In a camera gimbal this part carries the camera's sliding plate on the cage's two lower crossbars, and it slides along them for balance.

Datum: midway between the bars, on the middle clamping screw; x along the bars, y rearward, z up.
- Bars: 15 mm in diameter, y ±15, z = 0. Three caps below pull on M3 screws at x −20, 0 and 20, with 500 N each.
- Camera plate: slides along y, centred at x −17.5, underside at z = 12. Its dovetail is 26 mm wide with 60° flanks.
- A loose jaw, 4 mm thick and 24 mm long, holds the plate's right flank. It is drawn by the middle screw, bears at x 9 to 11, and has a lift spring 4.6 mm in diameter.
- Safety pin at x −25, y −30.5: body 6.4 mm, 2.3 mm travel, with a spring 5.5 mm high below it and a pull knob under that.
- Sensor case on the rear: two M2.5 screws, x 3 and 24, z 9.5.
- Load: a 6.8 kg camera in any attitude. 300 a year.

Bars and plate run at right angles, so one block has half-round seats below and the dovetail way above. I mill it from 6061, which keeps the two square.

The left flank is part of the block and the right one is the jaw. The jaw shares the middle screw, so one lever frees both the plate and the middle cap. With the screw at x = 0, the jaw's heel near 10 and its lip near −5.5, about 320 N of the 500 N reaches the plate. The caps at ±20 resist the camera's sideways tipping. Their screw heads are sunk below the deck, so that the plate passes over the left one.

The body is 48 mm wide. A small boss at the front carries the safety pin in a 6.5 mm bore, with the spring's pocket below and a 1 mm floor. Both ends of the way are flared to guide the plate in. Windows between the screws and a pocket at the right remove metal. Blind threads in the rear face take the sensor case.

The model, in FreeCAD:

```python
"""Bottom carriage."""

import math
import FreeCAD as App
import Part
from FreeCAD import Vector

SLIP = 0.05
PITCH = {2: 0.4, 2.5: 0.45, 3: 0.5}
CLEAR = {2: 2.2, 2.5: 2.9, 3: 3.4}
HEAD_ROOM = 6.2  # round an M3 cap head
BLEND = 3.2
CAGE_TUBE = 15
EAR_T = 12.5  # from a cap's lower face up to the seat of an outer screw's head
PAIR_Y = 15
CAP_L = 18
CAP_FACE = 6.5
SPLIT = 0.5
LOW_DECK = 12
LOW_TOGGLES, CARRIAGE_W, WAY_LEAD = (-20, 0, 20), 48, 2  # width and lead-in
JAW_T = 4
JAW_HEEL = 9
JAW_BACK = 11
JAW_RELIEF = 0.5
LIFT_SPRING_FITTED = 5.5
LIFT_POCKET_D = 5.1
DOVETAIL_W = 26
DOVETAIL_ANGLE = 60
DOVETAIL_X = -17.5
LANE_X = -7.5
SAFETY_D = 6.4
SAFETY_BOSS = 9.6
SAFETY_Y = -30.5
SAFETY_TRAVEL = 2.3
SAFETY_FLOOR = 1
SENSOR_AT = (13.5, 9.5)
SENSOR_HOLE_X = 10.5
Y = Vector(0, 1, 0)
Z = Vector(0, 0, 1)
SIDES = (-1, 1)

FLANK = 1 / math.tan(math.radians(DOVETAIL_ANGLE))


def prism(corners, along):
    """A polygon, extruded."""
    return Part.Face(Part.makePolygon([*corners, corners[0]])).extrude(along)


def hole(at, along, d, depth):
    return Part.makeCylinder(d / 2, depth, Vector(*at), along)


def blind_thread(at, along, d, depth):
    return [hole(at, along, d, depth), hole(at, along, d - PITCH[d], depth + 2 * PITCH[d])]


def block(x, y, z, r=0):
    """A box between limits, its upright edges rounded."""
    box = Part.makeBox(abs(x[1] - x[0]), abs(y[1] - y[0]), abs(z[1] - z[0]), Vector(min(x), min(y), min(z)))
    if r:
        box = box.makeFillet(r, [e for e in box.Edges if e.BoundBox.ZLength > 0.9 * box.BoundBox.ZLength
                                 and e.BoundBox.XLength < 0.01 and e.BoundBox.YLength < 0.01])
    return box


def span(size, centre=0):
    return centre - size / 2, centre + size / 2


WAY_FOOT = DOVETAIL_X - DOVETAIL_W / 2
WAY_ENDS = WAY_FOOT - 3, JAW_BACK + 2.5
SAFETY_AT = DOVETAIL_X + LANE_X, SAFETY_Y
SAFETY_SEAT = SPLIT + SAFETY_FLOOR + LIFT_SPRING_FITTED


def carriage_plan(end):
    """The deck's outline with the safety boss blended into its edge."""
    def p(x, y):
        return Vector(x, y, SPLIT)

    def line(a, b):
        return Part.LineSegment(a, b).toShape()

    def arc(a, b, c):
        return Part.Arc(a, b, c).toShape()

    half = CARRIAGE_W / 2
    x, y = SAFETY_AT
    r = SAFETY_BOSS / 2
    bend = BLEND * (1 - math.sqrt(0.5))
    corners = [
        p(WAY_ENDS[0], -half),
        p(x - r - BLEND, -half),
        p(x - r, -half - BLEND),
        p(x - r, y),
        p(x + r, y),
        p(x + r, -half - BLEND),
        p(x + r + BLEND, -half),
        p(end, -half),
        p(end, half),
        p(WAY_ENDS[0], half),
    ]
    return Part.Face(Part.Wire([
        line(corners[0], corners[1]),
        arc(corners[1], p(x - r - bend, -half - bend), corners[2]),
        line(corners[2], corners[3]),
        arc(corners[3], p(x, y - r), corners[4]),
        line(corners[4], corners[5]),
        arc(corners[5], p(x + r + bend, -half - bend), corners[6]),
        line(corners[6], corners[7]),
        line(corners[7], corners[8]),
        line(corners[8], corners[9]),
        line(corners[9], corners[0]),
    ]))


def saddles():
    """What a pair of tubes takes out of a section that lies on it."""
    # the seam of each cylinder points down, clear of the saddle
    tube = Part.makeCylinder(CAGE_TUBE / 2, 80, Vector(0, 0, -40)).rotated(Vector(0, 0, 0), Y, 90)
    return [tube.translated(Vector(0, s * PAIR_Y, 0)) for s in SIDES]


def dovetail_way(deck, length):
    """The room for the camera plate and the jaw above a carriage's deck, with a lead-in at each end, and the holes for the jaw's screw and spring."""
    way = [(WAY_FOOT, deck), (JAW_BACK, deck), (JAW_BACK, deck + JAW_T), (WAY_FOOT + JAW_T * FLANK, deck + JAW_T)]
    room = [prism([Vector(x, -length / 2, z) for x, z in way], Vector(0, length, 0))]
    for s in SIDES:
        mouth = [
            (WAY_FOOT - 1, s * length / 2),
            (WAY_FOOT + 2 * WAY_LEAD, s * (length / 2 - 2 * WAY_LEAD - 1)),
            (WAY_FOOT + 2 * WAY_LEAD, s * length / 2),
        ]
        room.append(prism([Vector(x, y, deck) for x, y in mouth], Vector(0, 0, JAW_T)))
    room.append(hole((0, 0, 0), Z, CLEAR[3], deck))
    room.append(hole((0, 0, deck), Z * -1, LIFT_POCKET_D, LIFT_SPRING_FITTED - JAW_RELIEF))
    return room


end = LOW_TOGGLES[-1] + CAP_L / 2
# origin between the crossbars, on the jaw's screw
carriage = carriage_plan(end).extrude(Vector(0, 0, LOW_DECK - SPLIT))
carriage = carriage.fuse(block(WAY_ENDS, span(CARRIAGE_W), (LOW_DECK, LOW_DECK + JAW_T))).removeSplitter()

cuts = saddles() + dovetail_way(LOW_DECK, CARRIAGE_W)
cuts.append(block((-15.5, -4.5), span(36), (0, LOW_DECK), BLEND))  # windows and a pocket for lightness
for s in SIDES:
    cuts.append(block((-2, JAW_HEEL - 1.5), (s * 4.5, s * 18), (0, LOW_DECK), BLEND))
cuts.append(block((WAY_ENDS[1], end + 10), span(34), (CAGE_TUBE / 2 + 1.5, LOW_DECK), BLEND))
for x in LOW_TOGGLES[::2]:
    cuts.append(hole((x, 0, 0), Z, CLEAR[3], LOW_DECK))
    cuts.append(hole((x, 0, EAR_T - CAP_FACE), Z, HEAD_ROOM, LOW_DECK))
for d, floor in ((CLEAR[3], 0), (LIFT_POCKET_D, SPLIT + SAFETY_FLOOR), (SAFETY_D + 2 * SLIP, SAFETY_SEAT - SAFETY_TRAVEL)):
    cuts.append(hole((*SAFETY_AT, floor), Z, d, LOW_DECK))
for s in SIDES:
    cuts += blind_thread((SENSOR_AT[0] + s * SENSOR_HOLE_X, CARRIAGE_W / 2, SENSOR_AT[1]), Y * -1, 2.5, 4.5)

for tool in cuts:
    carriage = carriage.cut(tool)

result = carriage.removeSplitter()
Part.show(result)
```
